The first reduction in a small toy gearbox needs a gear that takes the motor's worm and passes the drive to a spur gear. Take its axis and the plane of the worm's axis as datum.

- Worm: acetal, single start, module 0.5, 5 mm pitch diameter, 6 mm outside, 7.5 mm from your axis. This step is to be 20:1.
- Driven gear: acetal, 34 teeth of module 0.5, 12.25 mm from your axis, with its teeth between z = 3.8 and 6.5.
- Support: a fixed 2 mm steel pin, with thrust faces at z = -1.9 and 6.7.

It runs greased at about 550 r/min and carries 10 mN m when the motor stalls. We need 200,000 a year, and the mould should open straight.

The distances settle the teeth: 20 on the wheel for the worm, and 15 on the pinion, since 0.5 × (15 + 34) / 2 = 12.25 mm. I mould both in one piece, so no joint has to carry the torque between them.

PA6 runs against acetal on both sides, and unlike plastics wear better together. At stall the pinion's teeth carry 10 / 3.75 = 2.7 N, little for 2.7 mm of engaged width.

The pinion's tips, at 4.25 mm radius, stay inside the wheel's root circle of 4.375 mm. Both sets of teeth can then lie in the same half of the mould and pull out straight. The wheel's teeth are straight too, so the part doesn't have to be unscrewed from the tool. The price is contact with the worm only near mid-width.

The wheel is 3.4 mm wide. A 2.2 mm bore runs freely on the pin, and 8.2 mm of length leaves 0.4 mm of end float.

The model, in FreeCAD:

```python
"""Worm wheel."""

import math
import FreeCAD as App
import Part
from FreeCAD import Vector

PLAY = 0.2  # running play of moulded pivots
LEAD_IN = 0.3
BOX_MODULE = 0.5
WHEEL_Z = 20
WHEEL_PINION_Z = 15
BACKLASH = 0.18  # in modules, for each mesh
GEAR_PIN_D = 2
GEAR_END = 6.5
WHEEL_W = 3.4
GEAR_HUB_END = WHEEL_W / 2


def polar(radius, degrees):
    angle = math.radians(degrees)
    return Vector(radius * math.cos(angle), radius * math.sin(angle), 0)


def socket(d, mouth, floor):
    """A straight hole along Z with a lead-in at its mouth."""
    hole = Part.makeCylinder(d / 2, mouth - floor, Vector(0, 0, floor))
    lead = Part.makeCone(d / 2, d / 2 + LEAD_IN, LEAD_IN, Vector(0, 0, mouth - LEAD_IN))
    return hole.fuse(lead)


def teeth(module, count, inset=0):
    """A 20 degree involute wheel with a tooth on +X; inset thins it all round."""
    pitch = module * count / 2
    base, root, tip = pitch * math.cos(math.radians(20)), pitch - 1.25 * module - inset, pitch + module - inset
    involute = lambda r: math.tan(math.acos(base / r)) - math.acos(base / r)
    half = lambda r: math.degrees((math.pi - BACKLASH) / 2 / count - inset / base + involute(pitch) - involute(max(r, base)))
    flank = (max(base, root), pitch, tip)
    foot = half(root) + math.degrees(0.1 * module / root)
    gap = foot if base > root else half(root)
    edges = []
    for k in range(count):
        at = 360 * k / count
        if base > root:
            edges.append(Part.makeLine(polar(root, at - foot), polar(base, at - half(base))))
        edges.append(Part.Arc(*(polar(r, at - half(r)) for r in flank)).toShape())
        edges.append(Part.makeLine(polar(tip, at - half(tip)), polar(tip, at + half(tip))))
        edges.append(Part.Arc(*(polar(r, at + half(r)) for r in reversed(flank))).toShape())
        if base > root:
            edges.append(Part.makeLine(polar(base, at + half(base)), polar(root, at + foot)))
        edges.append(Part.makeLine(polar(root, at + gap), polar(root, at + 360 / count - gap)))
    return Part.Face(Part.Wire(edges))


def make_worm_wheel():
    """Wheel and pinion in one; the pinion's tips stay inside the wheel's root circle, clear of the worm"""
    wheel = teeth(BOX_MODULE, WHEEL_Z).extrude(Vector(0, 0, WHEEL_W))
    wheel.translate(Vector(0, 0, -WHEEL_W / 2))
    pinion = teeth(BOX_MODULE, WHEEL_PINION_Z).extrude(Vector(0, 0, GEAR_END - WHEEL_W / 2))
    pinion.translate(Vector(0, 0, WHEEL_W / 2))
    gear = wheel.fuse(pinion).removeSplitter()
    return gear.cut(socket(GEAR_PIN_D + PLAY, GEAR_END, -GEAR_HUB_END)).removeSplitter()


result = make_worm_wheel()
Part.show(result)
```
